This beam carries a bottle jack down between the two posts of a press. Measure from its middle and its top face.

On top sits the jack's plate, 112 mm along the beam and 136 mm across, welded on. Directly below it a 33 mm round nose passes the pressing force on to the work, up to 196 kN; that force must go from plate to nose in straight compression. At each end a guide shoe is welded on. The shoes' flat backs stand 249 mm from the middle, 45 mm high, centred 15 mm below the top face, with 72 mm of flat across.

Two M6 eye bolts hang the beam from springs, 143 mm either side of the middle. Each pulls up with 158 to 509 N, and its nut must be reached from below. The whole hanging weight is 113 N. Yearly need: 2,000.

Since the pressing force only passes through the middle, the beam itself has to carry just the springs' pull. Rectangular tube, 50 x 30 x 2 mm in S355, is ample: at the edge of the jack's plate the moment is 509 N x 87 mm = 44 N m, about 15 MPa.

The tube is sawn to 498 mm, so its square ends meet the shoes' backs. A 34 mm hole goes through the lower wall only. The nose enters there and bears on the underside of the upper wall, right below the jack's plate, so the only part of the beam in the force's path is 2 mm of steel in compression. Had the nose stopped at the lower wall, the tube's sides would have had to carry the 196 kN.

The eye bolts pass through both walls in 6.6 mm holes, and their nuts sit underneath, where a spanner reaches them. All holes are machined from below in one set-up.

CAD program (CadQuery, mm):

```python
"""Ram beam. The origin is the tube's centre, 15 mm below its top face; x runs along the beam and z points up."""

import cadquery as cq

INNER = 258
CLEAR = {6: 6.6, 8: 9, 10: 11, 12: 13.5, 16: 17.5}     # clearance holes, ISO 273 medium
BAND_T = 5
BEAM_D = 50
BEAM_H = 30
BEAM_T = 2
BEAM_R = 4
SHOE_BACK = 4
BEAM_L = 2 * (INNER - SHOE_BACK - BAND_T)
NOSE_HOLE = 34
SPRING_X = 143


bore = (
    cq.Workplane("XY")
    .box(BEAM_L, BEAM_D - 2 * BEAM_T, BEAM_H - 2 * BEAM_T)
    .edges("|X").fillet(BEAM_R - BEAM_T)
)
# the nose goes through the lower wall and bears on the upper
nose = cq.Workplane("XY").circle(NOSE_HOLE / 2).extrude(-BEAM_H)

result = (
    cq.Workplane("XY")
    .box(BEAM_L, BEAM_D, BEAM_H)
    .edges("|X").fillet(BEAM_R)
    .cut(bore)
    .cut(nose)
    .faces(">Z").workplane(origin=(0, 0, 0))
    .pushPoints([(-SPRING_X, 0), (SPRING_X, 0)])
    .hole(CLEAR[6])                         # the eye bolt's lock nut, under the beam, sets the spring's pull
)
```
